A steel lead screw, 11 mm across with an 8 mm root and a 3 mm lead, moves a car seat by this nut. The nut sits in a steel box that can't turn. From the screw's axis and the box's middle, the room inside is 30 mm long and 22 mm wide, with 4 mm upright corners, and a bolt head hangs down to 9.8 mm above the axis. The box is open below: its walls end 5 mm under the axis, but for an ear 20 mm across round the screw at each end. A rubber lining, 1 mm thick and to be squeezed by 0.2 mm, lies along both sides; its roof, round the bolt head, lies 9.5 mm above the axis. Through each end wall a rubber neck 15 mm across reaches 1 mm in, and should be pressed by 0.2 mm. Thrust is 1 kN at about 10 mm/s, and 2.5 kN with 2.8 N m at a stall. Grease, dust and changing humidity are normal. One per unit, 200,000 a year.

Thread pressure comes first. The recesses and chamfers at the ends leave 26 mm of full thread, 8.7 turns. With an 8.5 mm bore the flanks overlap by 1.25 mm, which gives about 330 mm²: 3 MPa at 1 kN and 7.5 MPa at a stall. PA6-GF30 can carry that, and it lets the thread be moulded, round a core that is unscrewed.

This plastic swells with moisture, which would stretch the lead against the steel screw. The nut is therefore conditioned to 2% of water before it is fitted.

The barrel is 15.8 mm across, about 2.2 mm of wall over the thread. Plates at its ends, 29.8 mm apart over their faces, push on the box's end walls. Their upright corners follow the box's with 0.1 mm of play, and so stop the nut from turning. The frame between them is 20.4 mm wide, which squeezes the rubber. Two ribs back the plates' upper halves. A recess 0.7 mm deep in each end takes the rubber neck and presses it.

The part in FreeCAD (millimetres):

```python
"""Drive nut."""

import math

import FreeCAD as App
import Part
from FreeCAD import Vector

LEAD = 3
THREAD_ANGLE = 30
SHOULDER_X = -276
CARRIAGE_X = -161
CAGE_SIZE = (33, 25)
CAGE_T = 1.5
CAGE_CORNER_R = 5.5
EYE_D, EAR_D = 14, 20
BUFFER_T, BUFFER_SQUEEZE, NUT_TOP, NUT_BARREL_D, NUT_WALL = 1, 0.2, 9.5, 15.8, 2.2
NUT_PLAY, NUT_END_D, NUT_END_T, NUT_RIB_PITCH = 0.1, 19, 2.7, 11  # each end bears on the cage itself
NUT_SIZE = (CAGE_SIZE[0] - 2 * (CAGE_T + NUT_PLAY), CAGE_SIZE[1] - 2 * (CAGE_T + BUFFER_T - BUFFER_SQUEEZE))
NUT_BORE, NUT_MAJOR_D, NUT_ROOT_W = 8.5, 11.5, 0.86
X_AXIS, Y_AXIS, Z_AXIS = Vector(1, 0, 0), Vector(0, 1, 0), Vector(0, 0, 1)


def half_section(*points, up=Z_AXIS):
    """The outline of a round piece, as (radius, height) about z, or as (x, radius) about x."""
    corners = [X_AXIS * a + up * b for a, b in points]
    return Part.Face(Part.makePolygon(corners + corners[:1]))


def thread_groove(root_d, mouth_d, root_w, angle, lead, turns):
    """A right-handed groove about z."""
    mouth_w = root_w + abs(mouth_d - root_d) * math.tan(math.radians(angle / 2))
    path = Part.Wire(Part.makeLongHelix(lead, turns * lead, root_d / 2, 0))
    section = half_section((root_d / 2, -root_w / 2), (mouth_d / 2, -mouth_w / 2), (mouth_d / 2, mouth_w / 2), (root_d / 2, root_w / 2))
    return path.makePipeShell([section.OuterWire], True, True)


def pocket(x0, x1, y0, y1):
    """A pocket from the top of the nut down to z = 0, with 1 degree of draft."""
    wires = []
    for z, inset in ((NUT_TOP, 0), (0, NUT_TOP * math.tan(math.radians(1)))):
        a, b, c, d = x0 + inset, x1 - inset, y0 + inset, y1 - inset
        wires.append(Part.makePolygon([Vector(a, c, z), Vector(b, c, z), Vector(b, d, z), Vector(a, d, z), Vector(a, c, z)]))
    return Part.makeLoft(wires, True, True)


NUT_RECESS = BUFFER_T - NUT_PLAY - BUFFER_SQUEEZE  # the rubber necks press on its floor


def nut_blank():
    """A barrel in an open frame, between two end plates that fit the cage's end walls and corners; two ribs back their upper halves."""
    (length, width), half = NUT_SIZE, NUT_SIZE[0] / 2
    barrel, end, recess, lean = NUT_BARREL_D / 2, NUT_END_D / 2, EYE_D / 2 + 0.6, math.tan(math.radians(0.6))
    side = [(width / 2 - lean * NUT_WALL, -NUT_WALL), (width / 2, 0), (width / 2 - lean * NUT_TOP, NUT_TOP)]
    spool = [(half - NUT_END_T - 0.6, barrel), (half - NUT_END_T, end), (half, end), (half, 0)]

    outline = [Vector(-half, y, z) for y, z in side + [(-y, z) for y, z in reversed(side)]]
    nut = Part.Face(Part.makePolygon(outline + outline[:1])).extrude(Vector(length, 0, 0))

    x_in, x_out = NUT_WALL / 2, half - NUT_END_T
    rib_in, rib_out = (NUT_RIB_PITCH - NUT_WALL) / 2, (NUT_RIB_PITCH + NUT_WALL) / 2
    pockets = [
        pocket(x0, x1, y0, y1)
        for x0, x1 in ((-x_out, -x_in), (x_in, x_out))
        for y0, y1 in ((-width, -rib_out), (-rib_in, rib_in), (rib_out, width))
    ]
    nut = nut.cut(pockets)

    section = half_section(*spool, *[(-x, r) for x, r in reversed(spool)], up=Y_AXIS)
    nut = nut.fuse(section.revolve(Vector(0, 0, 0), X_AXIS, 360)).removeSplitter()

    cage_width = CAGE_SIZE[1] - 2 * (CAGE_T + NUT_PLAY)
    cage = Part.makeBox(length, cage_width, 2 * EAR_D, Vector(-half, -cage_width / 2, -EAR_D))
    corners = [e for e in cage.Edges if e.BoundBox.ZLength > EAR_D]
    nut = nut.common(cage.makeFillet(CAGE_CORNER_R - CAGE_T - NUT_PLAY, corners))

    recesses = [Part.makeCylinder(recess, 2 * NUT_RECESS, Vector(x - NUT_RECESS, 0, 0), X_AXIS) for x in (half, -half)]
    return nut.cut(recesses).removeSplitter()


groove = thread_groove(NUT_MAJOR_D, NUT_BORE - 0.4, NUT_ROOT_W, THREAD_ANGLE, LEAD, 10)
floor = NUT_SIZE[0] / 2 - NUT_RECESS
mouth = [(floor - 1.2, NUT_BORE / 2), (floor, NUT_MAJOR_D / 2 + 0.15), (floor, 0)]
bore = half_section(*mouth, *[(-x, r) for x, r in reversed(mouth)]).revolve(Vector(0, 0, 0), X_AXIS, 360)
nut = nut_blank().cut(bore).removeSplitter()

along_x = App.Rotation(Vector(1, 1, 1), 120)  # z to x, x to y, y to z
groove_x = (SHOULDER_X - CARRIAGE_X) % LEAD - 5.5 * LEAD
groove = groove.transformed(App.Placement(Vector(groove_x, 0, 0), along_x).toMatrix())

result = nut.cut(groove)
Part.show(result)
```
